This clear, disposable tip carries 10 to 200 µl on a hand pipette. Depths run from its mouth face.

- Pipette cone: 4.75 mm across at its end, 7 mm deep when home, widening 0.07 mm per mm upwards. It must seal airtight; mounting takes 50 N at most.
- Ejector sleeve, bore under 7.4 mm: pushes on the mouth face with up to 45 N.
- Rack: 5.8 mm holes at 9 mm pitch, floor 33.5 mm below the plate's top. The tip stands in a hole and passes the mounting push to the plate.
- 200 µl stays 5 mm or more below the pipette's end.
- Under 3.5 mm wide over the lowest 11 mm, to enter wells.
- Length up to 55 mm, mass up to 0.45 g.
- Meets water, ethanol, dilute bleach, and 121 °C for 20 minutes.
- 20 million a year, at half a euro cent each.

Sealing on a hard cone within 50 N settles the mouth. A full-length press fit would grip too hard, so the wall stands 0.03 mm clear a side and two round beads do the pressing, by 0.04 mm on the diameter at 3.7 mm depth and 0.02 mm at 1.7 mm.

Polypropylene survives the autoclave and the liquids, and stretches enough for the beads to strip off a moulding core. Injection moulding makes it, with every outer side face drafted towards the mouth.

Three ribs end 18 mm down and stand on the rack's plate, so the point hangs 32 mm. Their 6.8 mm circle laps the hole by 0.5 mm, against 0.3 mm of side play. At this length, 200 µl stops 8 mm below the pipette's end.

The 8.5 mm flange takes the ejector and clears the 9 mm pitch. A flat on its rim takes the gate's scar. The 0.6 mm outlet holds water by surface tension.

CAD program (FreeCAD, mm):

```python
"""Tip, mouth up: z = 0 at the outlet, and the mouth face, from which depths run, at z = LENGTH."""

from math import radians, tan

import FreeCAD as App
import Part
from FreeCAD import Vector

LENGTH = 50
FLANGE_D = 8.5
FLANGE_T = 0.7
FLANGE_FILLET = 0.2
FLANGE_DRAFT = 2
GATE_FLAT = 0.15  # at the back of the rim: keeps the gate's scar inside the flange's circle
COLLAR_TOP_D = 7.4
COLLAR_END_D = 7.2
COLLAR_DEPTH = 4
CONE_TOP_D = 7
WAIST_D = 5.2
WAIST_DEPTH = 18
OUTLET_D = 1.4
RIB_COUNT = 3  # evenly spaced
RIB_CIRCLE_D = 6.8
RIB_R = 1
RIB_ANGLE = -73  # of the front rib, from +x
RIB_DRAFT = 0.5
SEAT_D = 5.2  # the taper's size at the top face
SEAT_TAPER = 0.07  # on the diameter, down to the waist
SEAT_RELIEF = 0.1  # of the wall behind the taper, on the diameter
LEAD_IN_D = 6.2
LEAD_IN_DEPTH = 1.2
ORIFICE_D = 0.6
SEAL_RING_DEPTH = 3.7
GUIDE_RING_DEPTH = 1.7
GUIDE_RING_RELIEF = 0.02  # on the diameter
RING_R = 1.5  # a shallow bead, which strips off the core
FLANGE_Z = LENGTH - FLANGE_T
GATE_Y = FLANGE_D / 2 - GATE_FLAT
COLLAR_Z = LENGTH - COLLAR_DEPTH
WAIST_Z = LENGTH - WAIST_DEPTH

ORIGIN = Vector(0, 0, 0)
AXIS = Vector(0, 0, 1)


def seat_point(depth, relief):
    """Radius and height of the seat at a depth below the mouth, wider than the taper by relief."""
    return (SEAT_D + relief - SEAT_TAPER * depth) / 2, LENGTH - depth


def bore():
    """The open passage from orifice to mouth: liquid cone, seat with its rings, and lead-in."""
    points = [
        (0, 0),
        (ORIFICE_D / 2, 0),
        seat_point(WAIST_DEPTH, SEAT_RELIEF),
        seat_point(LEAD_IN_DEPTH, SEAT_RELIEF),
        (LEAD_IN_D / 2, LENGTH),
        (0, LENGTH),
        (0, 0),
    ]
    profile = Part.Face(Part.makePolygon([Vector(x, 0, z) for x, z in points]))
    for x, z in (seat_point(SEAL_RING_DEPTH, 0), seat_point(GUIDE_RING_DEPTH, GUIDE_RING_RELIEF)):
        ring = Part.Circle(Vector(x + RING_R, 0, z), Vector(0, 1, 0), RING_R)
        profile = profile.cut(Part.Face(Part.Wire(ring.toShape())))
    return profile.Faces[0].revolve(ORIGIN, AXIS, 360)


# Cone, collar and flange, rounded under the flange
# The seams lie under the front rib and in the gate's flat, so that the faces stay whole
cones = [
    Part.makeCone(OUTLET_D / 2, WAIST_D / 2, WAIST_Z),
    Part.makeCone(WAIST_D / 2, CONE_TOP_D / 2, COLLAR_Z - WAIST_Z, Vector(0, 0, WAIST_Z)),
]
cones = [cone.rotated(ORIGIN, AXIS, RIB_ANGLE) for cone in cones]

collar = Part.makeCone(COLLAR_END_D / 2, COLLAR_TOP_D / 2, FLANGE_Z - COLLAR_Z, Vector(0, 0, COLLAR_Z))
flange = Part.makeCone(
    FLANGE_D / 2 - FLANGE_T * tan(radians(FLANGE_DRAFT)),
    FLANGE_D / 2,
    FLANGE_T,
    Vector(0, 0, FLANGE_Z),
)
head = collar.fuse(flange).rotated(ORIGIN, AXIS, 90)
under_flange = [
    e for e in head.Edges
    if isinstance(e.Curve, Part.Circle) and abs(e.CenterOfMass.z - FLANGE_Z) < 1e-4
]
head = head.makeFillet(FLANGE_FILLET, under_flange)

# Flat for the gate, drafted like the rim
gate = Part.makeBox(FLANGE_D, FLANGE_D, 2 * COLLAR_DEPTH, Vector(-FLANGE_D / 2, GATE_Y, COLLAR_Z))
head = head.cut(gate.rotated(Vector(0, GATE_Y, LENGTH), Vector(1, 0, 0), -FLANGE_DRAFT))

# Round ribs, which run out into the cone on their way up
rib_height = COLLAR_Z - WAIST_Z
rib = Part.makeCone(
    RIB_R,
    RIB_R + rib_height * tan(radians(RIB_DRAFT)),
    rib_height,
    Vector(RIB_R - RIB_CIRCLE_D / 2, 0, WAIST_Z),
)
ribs = [rib.rotated(ORIGIN, AXIS, RIB_ANGLE + 180 + i * 360 / RIB_COUNT) for i in range(RIB_COUNT)]

tip = head.multiFuse(cones + ribs).removeSplitter()
result = tip.cut(bore())
Part.show(result)
```
